- Holds a servo motor in the side of a robot's forearm and lets a mechanic set the belt's tension.
- Seat: a milled pocket in an aluminium casting, 78 mm along the belt (x) and 93 across it (y), corner radius 7. M4 threads at (±24, ±38.5) from its centre.
- An opening in the pocket's floor, 64 high, lets the motor hang inside the arm.
- Motor: 60 mm square flange against the seat side; centring rim 50 across and 3 high; four 4.5 mm holes on a 70 mm circle at 45°. It weighs 1.4 kg, and its screws come from the motor's side.
- The belt's lower edge runs 15.5 mm above the pocket's floor.
- The motor must shift 2 mm each way along x.
- Belt pull: up to 250 N with pretension, at 20 mm above the floor.
- Quantity: 500 a year.

The plate bridges the opening and slides along the belt. I make it 72 × 92 mm: 3 mm free at each end for the 2 mm shift, and 0.5 mm at each side. The seat's screws guide it along the belt, as they have only 0.25 mm each way across their slots; the pocket's floor keeps the motor's shaft square to the belt.

Four slots, 4.5 wide with 4 mm between their end centres, sit over the casting's threads. Four M4 screws at 3 kN each hold about 1.8 kN by friction, against a 250 N belt pull.

The motor's screws come from behind, so the plate itself is threaded: four M4 right through. A thickness of 5 mm gives seven turns of thread, which is sound in steel; the S235 sheet also stays flat under the belt's 5 N m. With washers and screw heads the stack is under 10 mm, clear of the belt.

The centre hole is 50.2 mm, so the motor's rim locates in it with 0.2 mm of play. The laser cuts hole, slots and outline together; tapping and zinc plating follow.

The model, in build123d:

```python
"""J5 motor plate."""

import math
from typing import NamedTuple
from build123d import *

DRILL_POINT = 140
PITCH = {3: 0.5, 4: 0.7, 5: 0.8, 6: 1, 8: 1.25, 10: 1.5, 12: 1.75}  # ISO 261 coarse
CLEAR = {3: 3.4, 4: 4.5, 5: 5.5, 6: 6.6, 8: 9, 10: 11}  # ISO 273 medium


def up(z, x=0, y=0):
    return Plane((x, y, z), (1, 0, 0), (0, 0, 1))


def left(y, x=0, z=0):
    return Plane((x, y, z), (1, 0, 0), (0, 1, 0))


def polar(radius, angle, x=0, y=0):
    return x + radius * math.cos(math.radians(angle)), y + radius * math.sin(math.radians(angle))


def bolt_circle(circle, count, start=0):
    return [polar(circle / 2, start + 360 * k / count) for k in range(count)]


def corners(width, height, x=0, y=0):
    return [(x + i * width / 2, y + j * height / 2) for i, j in ((1, -1), (1, 1), (-1, 1), (-1, -1))]


class Holes(NamedTuple):
    """A pattern of holes. The plane's z points out of the metal; a seat is sunk down to the plane from `above`."""
    plane: Plane
    spots: list
    d: float
    depth: float
    kind: str = "through"  # or blind, tapped, tapped through, reamed, reamed through
    seat: float = 0
    above: float = 0
    fine: float = 0  # pitch, where it isn't the coarse one
    angle: float = DRILL_POINT

    @property
    def pitch(self):
        return self.fine or PITCH[self.d]

    @property
    def drill(self):
        return round(self.d - (self.pitch - 0.01 if "tapped" in self.kind else 0.2 * ("reamed" in self.kind)), 1)

    @property
    def drilled(self):
        return self.depth + (2.5 * self.pitch if self.kind == "tapped" else 1.5 * (self.kind == "reamed"))

    @property
    def point(self):
        return self.drill / 2 / math.tan(math.radians(self.angle / 2))

    def places(self, lift=0):
        return [self.plane.location * Pos(x, y, lift) for x, y in self.spots]


class Servo(NamedTuple):
    """AC servo motor with brake and absolute encoder. Flange on z = 0, shaft up, plugs toward +y."""
    side: float
    length: float
    flange: float
    circle: float
    screw: int
    pilot: float
    pilot_height: float
    shaft: float
    shaft_length: float
    key: float
    end_screw: int
    plug: float

    @property
    def spots(self):
        return bolt_circle(self.circle, 4, 45)

    @property
    def shoulder(self):
        return 4.5 if self.shaft > 11 else 3.5

    @property
    def seams(self):
        """z of the flange's back, and of the ends of stator, brake and encoder."""
        return -self.flange, -round(0.6 * self.length), -round(0.84 * self.length), -self.length

    @property
    def plugs(self):
        """Where the power plug and the encoder plug stand; their cables leave toward the flange."""
        return [left(self.side / 2, way * round(0.75 * self.plug), -round(share * self.length)).location for way, share in ((1, 0.5), (-1, 0.92))]

    @property
    def outlet(self):
        return (0, -35, 22) if self.plug > 11 else (0, -12, 6)

    def end_thread(self, plane=Plane.XY):
        return Holes(plane.offset(self.shaft_length), [(0, 0)], self.end_screw, 3 * self.end_screw, "tapped")


SERVO_60 = Servo(60, 116, 7, 70, 4, 50, 3, 11, 25, 4, 4, 11)  # J4, J5: 200 W, 0.64 N m
J5_PLATE = (72, 92)
MOTOR_PLATE_THICK = 5
J5_PLATE_SPOTS = corners(48, 77)
BELT_TRAVEL = 4  # between the end centres of each slot


def plate_threads(servo):
    return Holes(up(MOTOR_PLATE_THICK), servo.spots, servo.screw, MOTOR_PLATE_THICK, "tapped through")


def broken(points):
    """Corners (x, y, -c) become chamfers of c; the rest stay."""
    out = []
    for k, p in enumerate(points):
        if len(p) > 2 and p[2] < 0:
            for q in (points[k - 1], points[(k + 1) % len(points)]):
                f = -p[2] / math.dist(p[:2], q[:2])
                out.append((p[0] + f * (q[0] - p[0]), p[1] + f * (q[1] - p[1])))
        else:
            out.append(p)
    return out


def outline(points, plane=Plane.XY):
    """A face through corners (x, y), (x, y, radius) or (x, y, -chamfer)."""
    points = broken(points)
    with BuildSketch(mode=Mode.PRIVATE) as sketch:
        Polygon(*[p[:2] for p in points], align=None)
        for x, y, radius in (p for p in points if len(p) > 2):
            fillet(sketch.vertices().sort_by_distance((x, y, 0))[0], radius)
    return plane * sketch.face()


def drill(*patterns):
    for holes in patterns:
        top = [(0, holes.above), ((holes.seat or holes.d) / 2, holes.above)] + [(holes.seat / 2, 0), (holes.d / 2, 0)] * bool(holes.seat)
        pilot = [(holes.drill / 2, -holes.depth), (holes.drill / 2, -holes.drilled)] * (holes.kind in ("tapped", "reamed"))
        tip = (0, -holes.depth) if "through" in holes.kind else (0, -holes.drilled - holes.point)
        tool = Solid.revolve(outline([*top, (holes.d / 2, -holes.depth), *pilot, tip], Plane.XZ), 360, Axis.Z)
        add([place * tool for place in holes.places()], mode=Mode.SUBTRACT)


def lift(frame, z):
    return frame * Pos(0, 0, z)


size = J5_PLATE
spots = J5_PLATE_SPOTS
servo = SERVO_60

with BuildPart() as plate:
    with BuildSketch():
        RectangleRounded(*size, 6)
        Circle(servo.pilot / 2 + 0.1, mode=Mode.SUBTRACT)
        with Locations(*spots):
            SlotCenterToCenter(BELT_TRAVEL, CLEAR[4], mode=Mode.SUBTRACT)
    extrude(amount=MOTOR_PLATE_THICK)
    drill(plate_threads(servo))

result = plate.part
```
